Please close the back of the robot's neck. The cover turns with the head and hides a steel bracket and cables. Heights are from the top of the fixed collar; depths run backward from the neck axis. The front cover's edge lies 0.25 mm ahead of it.

The front cover's round foot has a 34 mm radius and curves in to the neck at 19 mm height. There the cover is 58 mm wide, and from 73 mm up to its top at 96 mm it is 56 mm. Its two 6 mm screw bosses, for 2.9 mm tapping screws, stand 1.75 mm past the axis plane at y = ±26.5, height 7.5. A lip 1.2 mm thick, 1.25 mm under its skin, stands 2.5 mm past its edge, from 22 mm height up the sides and across the top.

The bracket is 39 mm wide, and its back lies at depth 18. It has an M3 nut at y = 0, height 85. A 38 mm gear turns 9 to 14 mm to one side of the middle, centred at height 74, and reaches back to depth 22. Above, the head nods round the neck with a slot 70 mm wide.

Children will grab it. 2,000 a year.

It is a thin cover that must not rattle or rub. I mould it in grey ABS with a 2.5 mm wall. The foot ends 1 mm above the collar, so it clears as the head turns, and the sides stay well inside the head's slot. Inside, the gear runs 0.8 mm under the cover's top and about 1.5 mm from its back.

Three screws go in from behind. The lower two sit in wells that run right to the seam. Their ends have seats for the front cover's bosses, which line up the halves. The third well ends on the bracket's back with a 2 mm floor, so its screw ties the tall, narrow top to steel.

A level rib 31 mm above the collar fits round the bracket with about half a millimetre of play. When a child squeezes or pushes the neck, the cover leans on the bracket and doesn't bend far. A rebate along the seam takes the front cover's lip.

The part in CadQuery (millimetres):

```python
"""Neck rear. x runs backward from the neck axis, and z up from the floor: the collar's top is at z = 567."""

import math
import cadquery as cq

WALL = 2.5
SEAM = 0.25  # half the shadow gap between two shells
DRAFT = 2  # usual lean of a shell's skin at its seam
LIP_HIGH, LIP_PLAY = 2.5, 0.15
NECK_LOW, NECK_TOP, NECK_FOOT_R, NECK_FOOT_TOP = 568, 663, 34, 587
NECK_REAR = [(576, 29.5, 30, 2.2), (590, 29, 29, 2.4), (613, 28.5, 28, 3), (640, 28, 27, 3.4), (670, 28, 26, 3.5)]
NECK_FRONT = [(576, 29.5, 32, 2), (585, 29.2, 29, 2.1), (592, 29, 21, 2.4), (600, 28.7, 15, 3), (611, 28.5, 13, 4), (621, 28.3, 16.5, 4), (633, 28.1, 21.5, 4), (670, 28, 21.5, 4)]  # the front cover, which swells over the gear
NECK_WELL, NECK_TOP_WELL = (26.5, 574.5, 8), (0, 652, 9)
TAPPING = {2.9: (5.5, 2.4, 2.3, 6)}  # head, its height, pilot, boss
SPIGOT, WELL_FLOOR, WELL_D = 1.75, 2, 6.4  # a boss reaches so far past the seam into the tube that faces it
NECK_WEB = -18  # the bracket's back, counted forward from the axis
NECK_HALF = 19.5
NECK_STAY_Z = 598

X = cq.Vector(1, 0, 0)


def tan(degrees):
    return math.tan(math.radians(degrees))


def last_below(values, x):
    """The index of the last of these rising values that does not exceed x."""
    return sum(v <= x for v in values) - 1


def sums(steps):
    """The running total of the steps, from 0."""
    run = [0]
    for step in steps:
        run.append(run[-1] + step)
    return run


def row_at(rows, x):
    """The row at x, on curves that pass through the given rows and never overshoot them."""
    steps = [b[0] - a[0] for a, b in zip(rows, rows[1:])]
    rates = [[(v - u) / h for u, v in zip(a, b)] for a, b, h in zip(rows, rows[1:], steps)]
    slopes = [rates[0], *([2 * p * q / (p + q) if p * q > 0 else 0 for p, q in zip(a, b)] for a, b in zip(rates, rates[1:])), rates[-1]]
    k = min(max(last_below([r[0] for r in rows], x), 0), len(steps) - 1)
    t, h = (x - rows[k][0]) / steps[k], steps[k]
    return [(1 + 2 * t) * (1 - t) ** 2 * a + t * (1 - t) ** 2 * h * p + t * t * (3 - 2 * t) * b + t * t * (t - 1) * h * q for a, b, p, q in zip(rows[k], rows[k + 1], slopes[k], slopes[k + 1])]


def even(rows, count):
    """Rows at even steps along the skin."""
    fine = [row_at(rows, rows[0][0] + (rows[-1][0] - rows[0][0]) * k / 200) for k in range(201)]
    run = sums(math.hypot(b[0] - a[0], max(abs(v - u) for u, v in zip(a[1:4], b[1:4]))) for a, b in zip(fine, fine[1:]))
    return [row_at(rows, row_at([(s, r[0]) for s, r in zip(run, fine)], run[-1] * k / (count - 1))[1]) for k in range(count)]


def quarter(half, high, full, lean=0.0, steps=8):
    """Points at even steps on a quarter outline from (half, 0) to (0, high). Its flank leans in by lean."""
    turns = [(1 - math.cos(k * math.pi / 120)) * math.pi / 4 for k in range(121)]
    rise = [math.sin(t) ** (2 / full) for t in turns]
    fine = [((half - min(lean * abs(high), half / 2) * r * (1 - r ** 4 / 5)) * max(math.cos(t), 0) ** (2 / full), high * r) for t, r in zip(turns, rise)]
    run = sums(math.dist(a, b) for a, b in zip(fine, fine[1:]))
    points = [fine[0]]
    for k in range(1, steps):
        s = run[-1] * k / steps
        i = last_below(run, s)
        points.append(tuple(a + (b - a) * (s - run[i]) / (run[i + 1] - run[i]) for a, b in zip(fine[i], fine[i + 1])))
    return [*points, (0, high)]


def slope(line, k):
    """The direction of a line of points at its point k."""
    if k == 0:
        return line[1] * 4 - line[0] * 3 - line[2]
    if k == len(line) - 1:
        return line[-1] * 3 - line[-2] * 4 + line[-3]
    return line[k + 1] - line[k - 1]


def skin(net, wall):
    """A smooth solid through rows of points, less a wall. The rows are arches closed by a line, stacked along z."""
    count, wires = len(net[0]), []
    mid = net[len(net) // 2]
    middle = sum(mid, cq.Vector()) * (1 / count)

    def normal(i, j):
        return slope([row[j] for row in net], i).cross(slope(net[i], j)).normalized()

    inward = wall * math.copysign(1, normal(len(net) // 2, count // 2).dot(middle - mid[count // 2]))
    for i, row in enumerate(net):
        points = [p + normal(i, j) * inward for j, p in enumerate(row)]
        if i in (0, len(net) - 1):
            mean = sum(p.z for p in points) / count
            points = [cq.Vector(p.x, p.y, mean) for p in points]
        wires.append(cq.Wire.assembleEdges([
            cq.Edge.makeSpline(points, parameters=list(range(count))),
            cq.Edge.makeLine(points[-1], points[0]),
        ]))
    return cq.Solid.makeLoft(wires)


def block(x0, x1, y0, y1, z0, z1):
    return cq.Workplane("XY", origin=(x0, y0, z0)).box(x1 - x0, y1 - y0, z1 - z0, centered=False)


def half_body(rows, wall=0.0, count=14, lean=DRAFT):
    """The part of an upright body that lies beyond the seam, toward +x."""
    net = []
    for z, half, deep, full in even(rows, count):
        arch = quarter(half, deep + 1.5, full, tan(lean))
        net.append([cq.Vector(x - 1.5, y, z) for y, x in arch] + [cq.Vector(x - 1.5, -y, z) for y, x in arch[-2::-1]])
    return cq.Workplane(obj=skin(net, wall)).intersect(block(SEAM, 400, -400, 400, -100, 900))


def prism(points, half=260):
    """A side outline (x, z), drawn across the robot."""
    return cq.Workplane("XZ").polyline(points).close().extrude(half, both=True)


def pin(start, long, d):
    """A pin or hole of diameter d that runs backward from start."""
    return cq.Solid.makeCylinder(d / 2, long, cq.Vector(*start), X)


def depth(body, y, z):
    """How far a skin lies from its seam."""
    line = cq.Edge.makeLine(cq.Vector(0, y, z), cq.Vector(300, y, z))
    return max(v.X for v in line.intersect(body.val()).Vertices())


def neck_skin(rows, wall=0.0):
    foot = (
        cq.Workplane("XZ")
        .moveTo(NECK_FOOT_R - wall, NECK_LOW + 5)
        .threePointArc(
            (NECK_FOOT_R - 1.3 - wall, NECK_FOOT_TOP - 6 - wall / 3),
            (NECK_FOOT_R - 9 - wall / 2, NECK_FOOT_TOP + 1 - wall * 0.9),
        )
        .lineTo(0, NECK_FOOT_TOP + 4 - wall)
        .lineTo(0, NECK_LOW - 4)
        .lineTo(NECK_FOOT_R - wall, NECK_LOW - 4)
        .close()
        .revolve(360, (0, 0, 0), (0, 1, 0))
        .intersect(block(SEAM, 60, -60, 60, 500, 700))
    )
    top = (
        prism([(-5, 560), (34 - wall, 560), (34 - wall, 640), (26.5 - wall, NECK_TOP - 1 - wall), (-5, NECK_TOP + 0.3 - wall)], 50)
        .edges("|Y").edges(">>Z[-2]").fillet(12 - wall)
    )
    return half_body(rows, wall, 12).intersect(top).union(foot)


def well(body, y, z, mouth, floor, wall=0.0, start=None):
    """A screw's well from its floor out through the skin, or with a wall the tube round it."""
    deep = depth(body, y, z) - floor
    rate = min((mouth - WELL_D) / deep, 0.16)
    start = floor - WELL_FLOOR * bool(wall) if start is None else start
    d0, d1 = mouth - rate * (floor + deep - start) + 2 * wall, mouth + rate * 22 + 2 * wall
    return cq.Solid.makeCone(d0 / 2, d1 / 2, floor + deep + 22 - start, cq.Vector(start, y, z), X)


def strip(spots, near, far):
    """The outline of a strip that runs from near to far inside a line of (point, inward)."""
    a, b = ([point + inward * by for point, inward in spots] for by in (near, far))
    return cq.Wire.assembleEdges([
        cq.Edge.makeSpline(a),
        cq.Edge.makeLine(a[-1], b[-1]),
        cq.Edge.makeSpline(b[::-1]),
        cq.Edge.makeLine(b[0], a[0]),
    ])


def seam_runs(body, low):
    """The stretches of a skin's seam that lie above this height, as lines of (point, inward). They all run the same way round."""
    face, runs = body.faces("<X").val(), []
    for edge in face.outerWire().Edges():
        long = edge.Length()
        back = edge.tangentAt(0.5).cross(X).dot(face.Center() - edge.positionAt(0.5)) < 0

        def spot(s):
            t = 1 - s / long if back else s / long
            return edge.positionAt(t), edge.tangentAt(t).cross(X) * (-1 if back else 1)

        steps = [s for s in range(2, int(long) - 1) if spot(s)[0].z > low]
        if len(steps) > 7:
            run, count = steps[-1] - steps[0], len(steps) // 6 + 2
            runs.append([spot(steps[0] + run * k / count) for k in range(count + 1)])
    return runs


def rebates(body, low, lip):
    """The room for the other half's lips. body is that half's skin, which is turned round to face this one."""
    root, tip = (v - LIP_PLAY for v in lip)
    runs = [[[cq.Vector(v.x, -v.y, v.z) for v in spot] for spot in run] for run in seam_runs(body, low)]
    return [
        cq.Solid.makeLoft([
            strip(run, root, 3.4).translate(X * -SEAM),
            strip(run, tip, 3.8).translate(X * (LIP_HIGH - SEAM)),
        ])
        for run in runs
    ]


NECK_LIPS = NECK_FOOT_TOP + 2, (1.25, 1.32)

body = neck_skin(NECK_REAR)
top = (*NECK_TOP_WELL, WELL_FLOOR - NECK_WEB)
wells = [(way * NECK_WELL[0], *NECK_WELL[1:], SPIGOT + WELL_FLOOR) for way in (1, -1)]

# the outside, with its foot cut to a slope of 1 degree
outside = body.cut(prism([
    (-20, NECK_LOW - 20 * tan(1)),
    (260, NECK_LOW + 260 * tan(1)),
    (260, NECK_LOW - 300),
    (-20, NECK_LOW - 300),
]))
for w in (*wells, top):
    outside = outside.cut(well(body, *w))

# a level rib from x = 8 out to the wall
bracket = (
    cq.Workplane("XY", origin=(0, 0, 590))
    .polyline([
        (7, NECK_HALF + 0.6),
        (0.4 - NECK_WEB, NECK_HALF + 0.4),
        (0.4 - NECK_WEB, -NECK_HALF - 0.4),
        (7, -NECK_HALF - 0.6),
    ])
    .close()
    .extrude(20)
    .edges("|Z and >X")
    .fillet(4)
)
rib = prism([
    (8, NECK_STAY_Z - 0.6),
    (68, NECK_STAY_Z - 1.2),
    (68, NECK_STAY_Z + 1.2),
    (8, NECK_STAY_Z + 0.6),
], 30).cut(bracket)  # it fits round the bracket

room = neck_skin(NECK_REAR, WALL)
for w in wells:
    room = room.cut(well(body, *w, 2.8, 0))
room = room.cut(well(body, *top, 1.7)).cut(rib)

neck = outside.cut(room)

# the seat of a spigot in the end of each tube, and the screw's way through its floor
for y, z, *_ in wells:
    neck = neck.cut(pin((0, y, z), SPIGOT, TAPPING[2.9][3] + 0.3))
    neck = neck.cut(pin((0, y, z), SPIGOT + WELL_FLOOR + 1, 3.3))
neck = neck.cut(pin((-NECK_WEB - 1, *top[:2]), WELL_FLOOR + 2, 3.6))

for rebate in rebates(neck_skin(NECK_FRONT), *NECK_LIPS):
    neck = neck.cut(rebate)

result = neck
```
